Where the flat side deck meets the engine bonnet, both sheets need a common edge to bolt to. That edge is yours. Coordinates: x from the machine's middle, y back from the nose, z from the ground.

The bonnet's inner face is at x = 176 and the deck's underside at z = 624. Three bulkheads carry the rail, at y = 6, 450 and 1487; the body ends at 1490.

Deck bolts, M6: (x, y) = (202, 25), (199, 709), (199, 948), (199, 1001), (199, 1296). Bonnet bolts, M6, at z = 648: y = 82, 560, 1440. A cover catch needs two M5 at z = 648, y = 1024.5 and 1055.5.

All bolts go in from outside, with no access behind. Someone may lean on the edge: allow 300 N midway between bulkheads. 300 a year.

Two faces at right angles, each needing threads, make an angle. I fold it from 3 mm S235, 37 high and 40 wide. It runs the body's full length, 1484 mm, and is welded to the bulkheads.

Nobody can hold a nut behind it, so the holes are sized for self-clinching nuts: 8.75 mm for M6 and 6.4 mm for M5. Laser-cutting puts all ten in the flat blank, in line with the sheets' own holes. A hot-rolled angle would have to be drilled afterwards.

The longest free span is 1034 mm. A lean of 300 N in its middle gives 78 N m. Through the catch's holes the section has about 790 mm³ left, so the stress is near 100 MPa, and the rail sags little more than 1 mm.

The part in CadQuery (millimetres):

```python
"""Deck rail."""

import cadquery as cq

CLINCH = {5: 6.4, 6: 8.75, 8: 10.5}  # holes for self-clinching nuts
SKIN = 2
FRAME_T = 3
FRONT_T = 4
DECK_Z = 624
BODY_END = 1490
BONNET_X = 178
FLOOR_X = 220
DECK_FRONT_SCREWS, DECK_INNER_SCREWS = [(202, 25), (350, 25)], [(199, y) for y in (709, 948, 1001, 1296)]
BONNET_SCREWS = [(y, 648) for y in (82, 560, 1440)]
CATCH_Y = 1040
CATCH_PIVOT = (190, 655)
CATCH_HOLES = [(-15.5, -7), (15.5, -7)]

RAIL_IN = BONNET_X - SKIN - FRAME_T
RAIL_OUT = FLOOR_X - 7
RAIL_TOP = 658
RAIL_BOTTOM = DECK_Z - FRAME_T
FRONT_Y = SKIN + FRONT_T
BEND = 2 * FRAME_T  # outer radius of the bend
CATCH_SCREWS = [(CATCH_Y + y, CATCH_PIVOT[1] + z) for y, z in CATCH_HOLES]

rail = (
    cq.Workplane("XZ", origin=(0, FRONT_Y, 0))
    .moveTo(RAIL_IN, RAIL_TOP)
    .lineTo(RAIL_IN, RAIL_BOTTOM + BEND)
    .tangentArcPoint((RAIL_IN + BEND, RAIL_BOTTOM), relative=False)
    .lineTo(RAIL_OUT, RAIL_BOTTOM)
    .lineTo(RAIL_OUT, DECK_Z)
    .lineTo(RAIL_IN + BEND, DECK_Z)
    .tangentArcPoint((RAIL_IN + FRAME_T, RAIL_BOTTOM + BEND), relative=False)
    .lineTo(RAIL_IN + FRAME_T, RAIL_TOP)
    .close()
    .extrude(-(BODY_END - FRONT_Y))
)

deck_holes = (
    cq.Workplane("XY")
    .workplane(offset=RAIL_BOTTOM)
    .pushPoints(DECK_INNER_SCREWS + DECK_FRONT_SCREWS[:1])
    .circle(CLINCH[6] / 2)
    .extrude(FRAME_T)
)

side = cq.Workplane("YZ").workplane(offset=RAIL_IN)
bonnet_holes = side.pushPoints(BONNET_SCREWS).circle(CLINCH[6] / 2).extrude(FRAME_T)
catch_holes = side.pushPoints(CATCH_SCREWS).circle(CLINCH[5] / 2).extrude(FRAME_T)

result = rail.cut(deck_holes).cut(bonnet_holes).cut(catch_holes)
```
